Design the body of a 500 g sumo robot: 200 a year, at most 155 g, 98 mm wide.

Datum: middle of the axle, x left, y rearward, z up, in mm. The ring lies 16.5 below the axle; the body leans 6° nose down.

It carries:
- blade 98 x 14.3 x 0.8 on 0.1 tape: edge at y -82.8, z -7.9, rising 20°; M2 screws at x ±25, 8 back
- two motor cans, 15 across, on the axle, |x| 5.3 to 30.3, each with foam tape 14 x 8 x 1 under it at x ±16
- clamp block, 54 x 30, over them: M3 screws down at x ±10 and ±22, y -10.5, and up at ±22, 9
- four sensors, 17.6 x 11.5 x 12.6, level with the ring near z 0, M2 from below: (±25.4, -50.9) looking ahead, (±38.8, -33.4) turned 52° outward
- M3 standoffs at (±37, -50.2), z 1
- battery 40.2 x 24.3 x 24.2, centred at y -31, loaded from below through a screwed door
- its XT30 plug pair, 20.5 x 5.2 x 10.2, lying on the door at y -48.5
- the door, 1 thick, top at z -8.7: a tongue 12 wide reaches to x -23.3 at y -31, an M3 thumb screw goes up at (26.5, -26.5); it goes in 2.5 to the left of its place and slides right

Wheels, 33 across, start at |x| 29. An opponent puts 5 N on the blade.

One rigid piece has to place the blade, motors and sensors to each other, so I mill it from 6061-T6. That suits 200 a year and puts metal in the nose, where weight holds the blade down.

Behind the blade's 0.9 mm deep seat, a concave ramp of 32 mm radius rises to z 15.2. Two 18 mm windows let the front sensors look through it. The floor leans with the body, so each sensor seat is milled level with the ring. Posts 10.5 mm high guard the side sensors.

The deck narrows to 54 mm between the wheels, and a stop 10.6 mm long sets the cans apart. Its rear edge runs 0.5 mm above the ring, so the robot can rear by only 1.7°. Weight there is of no use to the nose, so a pocket of 48 x 19.5 mm hollows the deck from below and saves about 14 g.

The battery bay is 42.5 mm wide and open downwards, with a recess for the door, a slot for its tongue and an M3 thread.

CAD program (FreeCAD, mm):

```python
"""Chassis."""

import FreeCAD as App
import Part
from FreeCAD import Vector
from math import cos, radians, sin, sqrt, tan

RAKE = 6
WIDTH = 98
SIDES = (1, -1)  # left, right
M2 = 2
M2_CLEAR = 2.4
M3, M3_PITCH, M3_CLEAR = 3, 0.5, 3.4
M3_HEAD_ROOM = 6.2
TYRE_D = 33
GEARBOX_L = 10.5
CAN_D = 15
CAN_L = 25
MOTOR_X = 40.8  # gearbox face
CAN_X = MOTOR_X - GEARBOX_L  # the can's shoulder, which stands 1 over the gearbox
TAPE_X = 16
BLADE_W, BLADE_T, BLADE_ANGLE = 14.3, 0.8, 20
EDGE_Y = -82.8
EDGE_Z = -(TYRE_D / 2 + EDGE_Y * sin(radians(RAKE))) / cos(radians(RAKE))  # on the floor
BLADE_SCREW_X = 25
BLADE_SCREW_BACK = 8
FILM_T = 0.1
NOSE_Y, NOSE_Z, BELLY_ANGLE = -79, -7.95, 5
RAMP_R, CREST_Y, CREST_Z, RAMP_BACK_Y = 32, -54.5, 15.2, -53
WEDGE_REAR_Y, STEP_Y = -22, -15.5  # the floor steps down to the deck behind the battery
WINDOW_X, WINDOW_W = 25.4, 18
POST_H, POST_L, POST_LAND = 10.5, 5.9, 0.8
CORNER_R, WHEEL_ARCH_R = 3.2, 5.2
DECK_W, DECK_REAR_Y, DECK_Z, DECK_CORNER_R = 54, 15, -CAN_D / 2, 2
HEEL_CLEAR = 0.5  # the deck's rear edge runs so close to the ring that the robot can rear by only 1.7 degrees
HEEL_Z = (HEEL_CLEAR - TYRE_D / 2 - DECK_REAR_Y * sin(radians(RAKE))) / cos(radians(RAKE))
STOP_L, STOP_W, STOP_H = 2 * (CAN_X - CAN_L), 12, 1.2  # sets the motors and the holder
BED_L, BED_W, BED_DEPTH = 15.5, 9.5, 0.7  # the tape lies here, squeezed by 30 per cent; the can bears on metal at both ends
BAY_W, BAY_FRONT_Y, BAY_REAR_Y, BAY_Z = 42.5, -44.2, -17.8, -8.7  # battery bay, open downward; BAY_Z is the door's seat
PLUG_BAY_W, PLUG_BAY_Y = 34, -52.5
PAD_H, PAD_REAR_Y = 1, -47  # under each standoff
STUD_DEPTH = 7
HOLLOW_RIM, HOLLOW_WALL = 3, 1.5  # the deck is hollowed from below, which keeps the robot under the class's 500 g
HOLLOW_Z = DECK_Z - BED_DEPTH - HOLLOW_WALL
DOOR_SLIDE = 2.5
TONGUE_Y = -31
TONGUE_W = 12
TONGUE_SLOT_D, TONGUE_SLOT_H, TONGUE_SLOT_DEPTH = 12, 1.2, 2.3
EAR_X = 26.5
EAR_Y = -26.5
FINGER_X, FINGER_Y = 35.5, -38  # room round the screw's head, open to the wheel arch
SCREW_XS, SCREW_ROW_Y = (-22, -10, 10, 22), 10.5
FRONT_SCREWS = [(x, -SCREW_ROW_Y) for x in SCREW_XS]
FOOT_SCREWS = [(x, 9) for x in SCREW_XS[::3]]
REAR_SCREWS = FOOT_SCREWS  # from below, up into the clamp block
REAR_SEAT_Z = -11.5
SENSOR_L = 11.5
SEAT_SINK, SEAT_R = 0.5, 2.2  # each seat is milled level with the ring, and its sides aim the sensor
SEAT_FLOOR, M2_HEAD_ROOM = 2, 4.5  # the screw's counterbore
FRONT_SENSOR_Y = -50.9
SIDE_SENSOR_X, SIDE_SENSOR_Y, SIDE_SENSOR_ANGLE = 38.8, -33.4, 52
SENSORS = [(s * WINDOW_X, FRONT_SENSOR_Y, 0) for s in SIDES] + [(s * SIDE_SENSOR_X, SIDE_SENSOR_Y, s * SIDE_SENSOR_ANGLE) for s in SIDES]
BOARD_HOLE_X = 37
BOARD_HOLE_YS = (-50.2, -24.4)
DOWN = Vector(0, 0, -1)
BLADE_PLACE = App.Placement(Vector(0, EDGE_Y, EDGE_Z), App.Rotation(Vector(1, 0, 0), BLADE_ANGLE))  # origin amid the edge, z = 0 on the blade's face
SEAT_DEPTH = BLADE_T + FILM_T


def belly_z(y):
    """The belly falls evenly under the wedge, and more steeply from there to the heel."""
    z = NOSE_Z - (min(y, WEDGE_REAR_Y) - NOSE_Y) * tan(radians(BELLY_ANGLE))
    return z + (HEEL_Z - z) * max(y - WEDGE_REAR_Y, 0) / (DECK_REAR_Y - WEDGE_REAR_Y)


def sensor_place(x, y, angle):
    """Amid a sensor's seat, with z square to the ring."""
    return App.Placement(Vector(x, y, -SEAT_SINK), App.Rotation(Vector(1, 0, 0), -RAKE) * App.Rotation(Vector(0, 0, 1), angle))


def on_blade(back, down=0.0):
    """The point at x = 0 that lies so far behind the blade's edge and under its face."""
    return BLADE_PLACE.multVec(Vector(0, back, -down))


def both_sides(half):
    """The closed outline of which half is the left side, from the middle line round to the middle line."""
    return half + [(-x, y, r) for x, y, r in reversed(half)]


def rounded_polygon(corners):
    """The face with these corners, each given as x, y and its radius (0 for a sharp one)."""
    points = [Vector(x, y, 0) for x, y, r in corners]
    bends = []
    for k, p in enumerate(points):
        r = corners[k][2]
        back = (points[k - 1] - p).normalize()
        ahead = (points[(k + 1) % len(points)] - p).normalize()
        half_angle = back.getAngle(ahead) / 2
        setback = r / tan(half_angle)
        middle = p + (back + ahead).normalize() * (r / sin(half_angle) - r)
        bends.append((p + back * setback, middle, p + ahead * setback))
    edges = []
    for k, (start, middle, end) in enumerate(bends):
        edges.append(Part.LineSegment(bends[k - 1][2], start).toShape())
        if corners[k][2]:
            edges.append(Part.Arc(start, middle, end).toShape())
    return Part.Face(Part.Wire(edges))


def rounded_rectangle(length, width, r):
    return rounded_polygon(both_sides([(length / 2, -width / 2, r), (length / 2, width / 2, r)]))


def post_plan(side):
    x, y = WIDTH / 2, WEDGE_REAR_Y
    slant = (POST_L - POST_LAND) * tan(radians(SIDE_SENSOR_ANGLE))
    return rounded_polygon([(side * u, v, 0) for u, v in [(x, y), (x - POST_LAND - slant, y), (x - POST_LAND - slant, y - POST_LAND), (x - POST_LAND, y - POST_L), (x, y - POST_L)]])


def chassis_plan():
    return rounded_polygon(both_sides([(WIDTH / 2, NOSE_Y, 0), (WIDTH / 2, WEDGE_REAR_Y, 0), (DECK_W / 2, WEDGE_REAR_Y, WHEEL_ARCH_R), (DECK_W / 2, DECK_REAR_Y, DECK_CORNER_R)]))


def bay_plan():
    half = [(PLUG_BAY_W / 2, PLUG_BAY_Y, CORNER_R), (PLUG_BAY_W / 2, BAY_FRONT_Y, 0), (BAY_W / 2, BAY_FRONT_Y, CORNER_R), (BAY_W / 2, BAY_REAR_Y, CORNER_R)]
    return rounded_polygon(both_sides(half))


def hatch_plan():
    """The door's recess: the bay, longer to the left by the door's slide, and the finger room."""
    x0, x1, r = PLUG_BAY_W / 2, BAY_W / 2, CORNER_R
    outline = [(-x0, PLUG_BAY_Y, r), (x0 + DOOR_SLIDE, PLUG_BAY_Y, r), (x0 + DOOR_SLIDE, BAY_FRONT_Y, 0), (x1 + DOOR_SLIDE, BAY_FRONT_Y, r), (x1 + DOOR_SLIDE, FINGER_Y, 0),
               (FINGER_X, FINGER_Y, r), (FINGER_X, BAY_REAR_Y, r), (-x1, BAY_REAR_Y, r), (-x1, BAY_FRONT_Y, r), (-x0, BAY_FRONT_Y, 0)]
    return rounded_polygon(outline)


def seat_plan():
    return rounded_rectangle(WINDOW_W, SENSOR_L + 2 * SEAT_R, SEAT_R)


def bed_plan(side):
    return rounded_rectangle(BED_L, BED_W, CORNER_R).translated(Vector(side * TAPE_X, 0, 0))


def hollow_plan():
    """Under the deck: behind the holder screws' threads, and between the deck screws' heads."""
    x, (screw_x, screw_y), room = DECK_W / 2 - HOLLOW_RIM, REAR_SCREWS[-1], M3_HEAD_ROOM / 2 + HOLLOW_WALL
    half = [(x, M3 / 2 + HOLLOW_WALL - SCREW_ROW_Y, CORNER_R), (x, screw_y - room, CORNER_R), (screw_x - room, screw_y - room, 0), (screw_x - room, DECK_REAR_Y - HOLLOW_RIM, CORNER_R)]
    return rounded_polygon(both_sides(half))


def tongue_slot_plan():
    x, y, r = TONGUE_SLOT_D / 2 - TONGUE_SLOT_DEPTH - BAY_W / 2, TONGUE_Y, TONGUE_SLOT_D / 2
    y0, y1 = y - TONGUE_W / 2, y + TONGUE_W / 2
    a, b, c, d = Vector(x + r, y0, 0), Vector(x + r, y1, 0), Vector(x - r, y1, 0), Vector(x - r, y0, 0)
    return Part.Face(Part.Wire([
        Part.LineSegment(a, b).toShape(),
        Part.Arc(b, Vector(x, y1 + r, 0), c).toShape(),
        Part.LineSegment(c, d).toShape(),
        Part.Arc(d, Vector(x, y0 - r, 0), a).toShape(),
    ]))


low = belly_z(DECK_REAR_Y)
seat_front = (NOSE_Y - on_blade(0, SEAT_DEPTH).y) / cos(radians(BLADE_ANGLE))

crest, ramp_foot = Vector(0, CREST_Y, CREST_Z), on_blade(BLADE_W)
outline = Part.makePolygon([
    ramp_foot, on_blade(BLADE_W, SEAT_DEPTH), on_blade(seat_front, SEAT_DEPTH), Vector(0, NOSE_Y, NOSE_Z), Vector(0, WEDGE_REAR_Y, belly_z(WEDGE_REAR_Y)),
    Vector(0, DECK_REAR_Y, low), Vector(0, DECK_REAR_Y, DECK_Z), Vector(0, STEP_Y, DECK_Z), Vector(0, STEP_Y, 0), Vector(0, RAMP_BACK_Y, 0), Vector(0, RAMP_BACK_Y, CREST_Z), crest,
])
chord = ramp_foot - crest
sagitta = RAMP_R - sqrt(RAMP_R**2 - (chord.Length / 2) ** 2)
ramp_middle = (crest + ramp_foot) * 0.5 + Vector(0, -chord.z, chord.y).normalize() * sagitta  # the ramp is hollow
ramp = Part.Arc(crest, ramp_middle, ramp_foot).toShape()
profile = Part.Face(Part.Wire(outline.Edges + [ramp]))
chassis = profile.translated(Vector(-WIDTH / 2, 0, 0)).extrude(Vector(WIDTH, 0, 0))
chassis = chassis.common(chassis_plan().translated(Vector(0, 0, -2 * CREST_Z)).extrude(Vector(0, 0, 4 * CREST_Z)))

for s in SIDES:  # windows for the front sensors
    chassis = chassis.cut(Part.makeBox(WINDOW_W, 2 * RAMP_R, 2 * CREST_Z, Vector(s * WINDOW_X - WINDOW_W / 2, CREST_Y - RAMP_R, 0)))

for side in SIDES:  # corner posts that guard the side sensors
    chassis = chassis.fuse(post_plan(side).extrude(Vector(0, 0, POST_H)))

# the stop between the motors
chassis = chassis.fuse(rounded_rectangle(STOP_L, STOP_W, 1).translated(Vector(0, 0, DECK_Z)).extrude(Vector(0, 0, STOP_H)))

for side in SIDES:  # beds of the motor tape
    chassis = chassis.cut(bed_plan(side).translated(Vector(0, 0, DECK_Z)).extrude(DOWN * BED_DEPTH))

pad_l = WIDTH / 2 - WINDOW_X - WINDOW_W / 2
for s in SIDES:  # standoff pads
    pad_x = s * (WIDTH / 2 + WINDOW_X + WINDOW_W / 2) / 2
    chassis = chassis.fuse(Part.makeBox(pad_l, PAD_REAR_Y - RAMP_BACK_Y, PAD_H, Vector(pad_x - pad_l / 2, RAMP_BACK_Y, 0)))
chassis = chassis.removeSplitter()

chassis = chassis.cut(bay_plan().translated(Vector(0, 0, BAY_Z)).extrude(Vector(0, 0, -BAY_Z)))
chassis = chassis.cut(hatch_plan().translated(Vector(0, 0, BAY_Z)).extrude(DOWN * -low))
chassis = chassis.cut(hollow_plan().translated(Vector(0, 0, HOLLOW_Z)).extrude(DOWN * -low))
chassis = chassis.removeSplitter()

# slot for the door's tongue
chassis = chassis.cut(tongue_slot_plan().translated(Vector(0, 0, BAY_Z)).extrude(DOWN * TONGUE_SLOT_H))

chassis = chassis.cut(Part.makeCylinder(M3 / 2, -low, Vector(EAR_X, EAR_Y, 0), DOWN))

for sensor in SENSORS:
    for tool in (
        seat_plan().extrude(Vector(0, 0, SEAT_FLOOR + SEAT_SINK)),
        Part.makeCylinder(M2_CLEAR / 2, SEAT_FLOOR, Vector(0, 0, -SEAT_FLOOR)),
        Part.makeCylinder(M2_HEAD_ROOM / 2, -low, Vector(0, 0, -SEAT_FLOOR), DOWN),
    ):
        chassis = chassis.cut(tool.transformed(sensor_place(*sensor).toMatrix()))

for s in SIDES:
    top = Vector(s * BOARD_HOLE_X, BOARD_HOLE_YS[0], PAD_H)
    chassis = chassis.cut(Part.makeCylinder(M3 / 2, STUD_DEPTH, top, DOWN))
    chassis = chassis.cut(Part.makeCylinder((M3 - M3_PITCH) / 2, -low, top, DOWN))

for x, y in FRONT_SCREWS:
    chassis = chassis.cut(Part.makeCylinder(M3 / 2, -low, Vector(x, y, DECK_Z), DOWN))

for x, y in REAR_SCREWS:
    seat = Vector(x, y, REAR_SEAT_Z)
    chassis = chassis.cut(Part.makeCylinder(M3_CLEAR / 2, -low, seat))
    chassis = chassis.cut(Part.makeCylinder(M3_HEAD_ROOM / 2, -low, seat, DOWN))

for s in SIDES:
    screw = Part.makeCylinder(M2 / 2, 6, Vector(s * BLADE_SCREW_X, BLADE_SCREW_BACK, 0), DOWN)
    chassis = chassis.cut(screw.transformed(BLADE_PLACE.toMatrix()))

result = chassis.removeSplitter()
Part.show(result)
```
